- Carries an encoder's glass disc on the end of a motor shaft, at up to 5,000 rpm, and must keep carbon dust from passing along the shaft.
- Datum: the rear face of the shaft's bearing, whose inner ring is 10.8 mm across.
- Shaft: 7.006 mm, ending at 5 mm, with an M3 thread in its end. It can move 0.15 mm endways.
- Housing: a 10.6 mm hole round the shaft, up to a flat face at 3.5 mm.
- Disc: 8 mm bore, 26 mm outside, 1 mm thick, front face at 14.1 mm. It must run true, as the sensor bears only 0.2 mm of offset.
- Circuit board: at 16.5 mm.
- A fixed frame with a 13 mm bore surrounds the shaft from 2 to 4 mm.
- Number needed: 10,000 a year.

True running decides how it is made. The bore and the disc's seat are turned in one chucking, from aluminium bar, so no re-clamping error comes between them.

The 7.02 mm bore slides on the shaft with about 0.014 mm of play. An M3 screw pulls the hub against the bearing's inner ring, which sets the disc's height. The bore is 5.5 mm deep, so the shaft's end stays 0.5 mm clear and can't hold the hub off that ring. The screw's head lies in a 6 mm counterbore, well below the board.

For the dust, a 10 mm nose runs inside the 10.6 mm hole. A 12 mm collar covers it, 0.4 mm above the housing's face, so the dust has to turn a corner. With 0.15 mm of shaft movement, the collar still doesn't touch.

The body is 11 mm across and ends in a shoulder with a 7.96 mm pilot, on which the disc is bonded.

CAD program (FreeCAD, mm):

```python
"""Encoder hub. Its z = 0 is the bearing's rear face; the constants ending in _Z count from the motor's mounting face, 96 mm further forward."""

import FreeCAD as App
import Part
from FreeCAD import Vector

CHAMFER = 0.3
GLUE = 0.02  # bond line
CLEAR = {2.5: 2.9, 3: 3.4}
SHAFT_END_Z = 101
BEARING_607 = (7, 19, 6, 10.8, 3.5)
REAR_BEARING_Z = 90
ENCODER_Z = 98
OPTICS_PILOT = (12.98, 1.5)  # the housing's boss, which centres the fixed frame: diameter, height
HUB_NOSE_D = 10
HUB_COLLAR_D = 12
HUB_COLLAR_L = 1.5
HUB_GAP = 0.4  # under the collar, which is a dust trap: the rear bearing takes thrust both ways, and lets the shaft move 0.15 at most
HUB_BODY_D = 11
HUB_BORE = 7.02
HUB_SCREW_Z = 104.5
HUB_COUNTERBORE = 6
DISC = (8, 26, 1)
DISC_GAP = 0.5  # to the sensor; a pull on the shaft widens it
BOARD_Z = 112.5
SENSOR = (3, 3, 0.9)
REAR_SHOULDER_Z = REAR_BEARING_Z + BEARING_607[2]
HUB_Z = REAR_SHOULDER_Z
PILOT_Z = ENCODER_Z + OPTICS_PILOT[1]
DISC_Z = BOARD_Z - SENSOR[2] - DISC_GAP - DISC[2]


def half_section(points):
    """A face of (radius, z) corners, to be revolved about z."""
    corners = [Vector(r, 0, z) for r, z in points]
    return Part.Face(Part.makePolygon(corners + corners[:1]))


def hub_outline():
    """Corners (radius, z) of the hub's outside, from its nose."""
    collar, seat, pilot = PILOT_Z + HUB_GAP - HUB_Z, DISC_Z - HUB_Z, DISC[0] / 2 - GLUE
    return [(HUB_NOSE_D / 2 - 0.2, 0), (HUB_NOSE_D / 2, 0.2), (HUB_NOSE_D / 2, collar), (HUB_COLLAR_D / 2, collar), (HUB_COLLAR_D / 2, collar + HUB_COLLAR_L),
            (HUB_BODY_D / 2, collar + HUB_COLLAR_L), (HUB_BODY_D / 2, seat), (pilot, seat), (pilot, seat + DISC[2] - 0.2), (pilot - 0.2, seat + DISC[2])]


HUB_L = DISC_Z + DISC[2] - HUB_Z
HUB_BORE_L = SHAFT_END_Z + 0.5 - HUB_Z

hub = half_section([*hub_outline(), (HUB_COUNTERBORE / 2, HUB_L), (HUB_COUNTERBORE / 2, HUB_SCREW_Z - HUB_Z), (CLEAR[3] / 2, HUB_SCREW_Z - HUB_Z), (CLEAR[3] / 2, HUB_BORE_L),
                    (HUB_BORE / 2, HUB_BORE_L), (HUB_BORE / 2, CHAMFER), (HUB_BORE / 2 + CHAMFER, 0)]).revolve(Vector(0, 0, 0), Vector(0, 0, 1), 360)

result = hub
Part.show(result)
```
